- End rib of a drone's detachable inner wing, on the face that meets the pod.
- Datum: the main spar's centre, x aft, z up.
- Wing section here: 517 mm chord, starting 170 mm ahead of the datum, 68 mm thick at most. The skins are bonded to the rib's edge.
- Through it pass a 50 mm spar at the datum and a 25 mm tube at x 165, z −10.
- An electrical plug body, 72 × 22 mm with round ends, sits at x 85, z −4.
- A foam ring, 4 mm wide, sticks to its outer face just inside the skin. It ends 55 mm ahead of the trailing edge and presses with about 100 N.
- Damp outdoor air.
- Two per drone, 120 a year.

This rib is a shape-keeper and a sealing face more than a beam: 100 N spread round the section is light. I cut it by laser from 3 mm birch plywood, which glues to skins and tubes alike. Bare wood would swell in damp air and loosen the foam ring, so before assembly both faces, the windows' edges and the rear edge get a thin coat of epoxy, about 3 g in all. It is kept out of the spar and tube holes and the plug's slot, which have only 0.1 mm to spare all round, and off the edge under the skins; the bonds seal those. Once cured, the outer face is sanded dull and wiped clean for the foam ring.

The outline lies 0.15 mm inside the skins for the bond. It keeps its full nose, because the foam ring needs an unbroken face there. It stops 25 mm short of the trailing edge, behind the ring's end.

The spar and tube holes are 0.2 mm larger than the tubes, and so is the plug's slot, so the three are held in line for the joint. About 7 mm of wood remains over the main spar.

Two windows lighten it, one ahead of the spar and one behind the rear tube, each with a 7 mm rim under the skin. Between the tubes the wood stays whole round the plug.

The part in CadQuery (millimetres):

```python
"""Wing rib A. The main spar's centre, the brief's datum, lies at x 965, z 571 here; y = 0 is the middle of the rib's thickness."""

import math
import cadquery as cq

BOND = 0.15  # epoxy bond line
ROOT_Y = 362
WING_Y = (ROOT_Y, 2290)
WING_LE, WING_TE, WING_Z = (795, 888), (1313, 1160), (561, 569)
INCIDENCE, CAMBER, THICKNESS = 1.9, 0.028, 0.131
FOIL_STEPS = [k / 14 for k in range(-14, 15)]  # round a section: the square is the share of the chord, the sign the face
RIB = 3  # birch plywood; faces and unbonded edges are coated thinly with epoxy
SPAR_X, SPAR_Z, DRAG_X, DRAG_Z = 965, 571, 1130, 561
INNER_SPAR_D = 50
DRAG_SPAR_D = 25
INNER_RIBS = (366, 560, 755, 826.5)
PLUG_X = 1050
PLUG_Z = 567
ROOT_PLUG = (72, 22)
FIT = 0.2  # play of a bonded tube in its hole


def along(pair, y):
    return pair[0] + (pair[1] - pair[0]) * (y - WING_Y[0]) / (WING_Y[1] - WING_Y[0])


def ordinate(s, side):
    """Height of a NACA four-digit section over its chord line, as a share of the chord; side 1 is the upper face."""
    s = min(max(s, 0), 1)
    half = 5 * THICKNESS * (0.2969 * s**0.5 - 0.126 * s - 0.3516 * s**2 + 0.2843 * s**3 - 0.1036 * s**4)
    return CAMBER * ((0.8 * s - s * s) / 0.16 if s < 0.4 else (0.2 + 0.8 * s - s * s) / 0.36) + side * half


def foil_z(x, y, side):
    """Height of the inside of the wing's skin; side 0 gives the camber line."""
    le, te = along(WING_LE, y), along(WING_TE, y)
    return along(WING_Z, y) - (x - le) * math.tan(math.radians(INCIDENCE)) + (te - le) * ordinate((x - le) / (te - le), side)


def wing_section(y, off, back=1.0):
    """Points of the wing's upright section at y, from the lower trailing edge round the nose, as far as the share back and off outside the skin's inside."""
    le, te = along(WING_LE, y), along(WING_TE, y)

    def spot(t):
        x = le + (te - le) * (t * t * back)
        return cq.Vector(x, foil_z(x, y, math.copysign(1, t)), 0)

    across = cq.Vector(0, 0, 1)
    return [spot(t) + across.cross(spot(t + 0.001) - spot(t - 0.001)).normalized() * off for t in FOIL_STEPS]


def foil_window(y, x0, x1, rim):
    """A lightening hole from x0 to x1 that keeps rim inside the skin."""
    points = [(x, foil_z(x, y, side) - side * rim) for x, side in ((x0, -1), (x1, -1), (x1, 1), (x0, 1))]
    radius = min(5, 0.35 * (points[3][1] - points[0][1]), 0.35 * (points[2][1] - points[1][1]))
    window = cq.Sketch().polygon(points + points[:1]).vertices().fillet(radius)
    return cq.Workplane("XZ").placeSketch(window).extrude(RIB, both=True)


def make_rib(y):
    narrow = y + RIB / 2
    le, te = along(WING_LE, narrow), along(WING_TE, narrow)
    rear = te - 25
    outline = wing_section(narrow, -BOND, (rear - le) / (te - le))
    rib = (
        cq.Workplane("XZ", origin=(0, RIB / 2, 0))
        .spline(outline, parameters=list(range(len(outline))))
        .close()
        .extrude(RIB)
    )
    for x0, x1 in ((le + 24, SPAR_X - INNER_SPAR_D / 2 - 10), (DRAG_X + 24, te - 85)):
        rib = rib.cut(foil_window(y, x0, x1, 7))
    for x, z, d in ((SPAR_X, SPAR_Z, INNER_SPAR_D), (DRAG_X, DRAG_Z, DRAG_SPAR_D)):
        rib = rib.cut(cq.Workplane("XZ").center(x, z).circle((d + FIT) / 2).extrude(RIB, both=True))
    plug = cq.Workplane("XZ").center(PLUG_X, PLUG_Z).slot2D(ROOT_PLUG[0] + FIT, ROOT_PLUG[1] + FIT).extrude(RIB, both=True)
    return rib.cut(plug)


result = make_rib(INNER_RIBS[0])
```
